This part joins the barrel of a lift cylinder to the screwed gland that guides its rod. Depths are measured down from the face on which the gland's 64 mm head rests.

- Gland thread: M50 x 1.5, engaged from 3 to 15 mm.
- Gland O-ring: seals on a 45 mm bore between 25.5 and 28.5 mm. Below it the gland's nose is 43 mm in diameter and reaches down to 48 mm.
- Barrel: 55 mm outside, 45 mm bore, its end at 42 mm.
- Mast channel: its wall is 36 mm from the cylinder's axis.

Oil pressure reaches 200 bar. At the end of the stroke the piston bears on the gland, and the full 45 mm area then pulls on your part with 32 kN. Air gathers under the gland and must be let out through an M6 screw with a 10 mm bonded seal. There are two cylinders per truck, so 400 a year.

Turning suits a part whose every function is round and coaxial. It is bored and threaded from S355 hollow bar, which welds well to the barrel. It is 60 mm long and 64 mm outside, and clears the mast channel by 4 mm.

At the bottom, a socket 18 mm deep and 55.1 mm wide centres the collar on the barrel, so the weld outside only has to hold and seal. At the top, the M50 thread runs 16 mm deep into a 51 mm relief groove. The thinnest wall is the one round the socket, with about 830 mm². Oil creeps past the barrel's end as far as the weld, so 200 bar acts on the socket's full 55.1 mm and pulls with 47.7 kN, not 32 kN. That gives 57 MPa along the wall. Round the wall, which is 4.45 mm thick, the same pressure gives 124 MPa, about a third of the 355 MPa at which S355 yields. The weld carries the 47.7 kN too: a 4 mm fillet has a 2.8 mm throat and about 480 mm², so 99 MPa.

Between groove and bore, a short cone leads the O-ring into its 45 mm seat without cutting it. The bleed hole is 35 mm below the gland's face. That is under the O-ring and beside the gland's narrower nose, where the air collects. A 12 mm spot face gives the bonded seal a flat seat on the round wall.

The model, in build123d:

```python
"""Cylinder collar. Its socket centres it on the barrel and is fillet-welded outside; the piston stops below the barrel's end.
z runs up from the socket's mouth; the face under the gland's head is at z = 60."""

from build123d import *

UP = (0, 0, 1)
AFT = (-1, 0, 0)
ON_BASE = (Align.CENTER, Align.CENTER, Align.MIN)
PITCH = {3: 0.5, 4: 0.7, 5: 0.8, 6: 1, 8: 1.25, 10: 1.5, 12: 1.75, 14: 1.5, 16: 2, 22: 1, 50: 1.5}
LEAD_IN = 0.8
BARREL_D = 55
BARREL_WALL = 5
COLLAR_D = 64
COLLAR_H = 60
COLLAR_SOCKET = 18
BLEED_Z = 25


def at(x, y, z, way=UP):
    """The place of a round part whose own z points along way."""
    return Location(Plane((x, y, z), x_dir=(0, 1, 0) if abs(way[0]) > 0.9 else Vector(1, 0, 0) - Vector(way) * way[0], z_dir=way))


def outline(points, plane=Plane.XY, blend=fillet):
    """A face through (u, v) corners; a third number rounds that corner."""
    with BuildSketch() as sketch:
        Polygon(*[p[:2] for p in points], align=None)
        for p in points:
            if len(p) > 2:
                blend(sketch.vertices().sort_by_distance((*p[:2], 0))[0], p[2])
    face = sketch.face()
    return plane * (face if face.normal_at().Z > 0 else -face)


def turned(points, plane=Plane.XZ):
    """The half section of a round part through (diameter, z) corners; a third number chamfers that corner."""
    return outline([(p[0] / 2, *p[1:]) for p in points], plane, chamfer)


def bosses(d, spots, way, length, mode=Mode.ADD):
    with Locations(*[at(*p, way) for p in spots]):
        Cylinder(d / 2, length, align=ON_BASE, mode=mode)


def holes(d, spots, way, depth):
    bosses(d, spots, way, depth, Mode.SUBTRACT)


bore, socket, top = BARREL_D - 2 * BARREL_WALL, BARREL_D + 0.1, COLLAR_H
with BuildPart() as collar:
    revolve(turned([(socket, 0, LEAD_IN), (COLLAR_D, 0, 0.5), (COLLAR_D, top, 0.5), (50, top), (50, top - 16), (51, top - 16), (51, top - 20), (50 - 1.08 * PITCH[50], top - 20), (bore, top - 24),
                    (bore, COLLAR_SOCKET), (socket, COLLAR_SOCKET)]), Axis.Z)
    holes(6, [(0, 0, BLEED_Z)], AFT, COLLAR_D)  # lets the air out under the gland; the screw's bonded seal lies on the spot face
    holes(12, [(1 - COLLAR_D / 2, 0, BLEED_Z)], AFT, 2)

result = collar.part
```
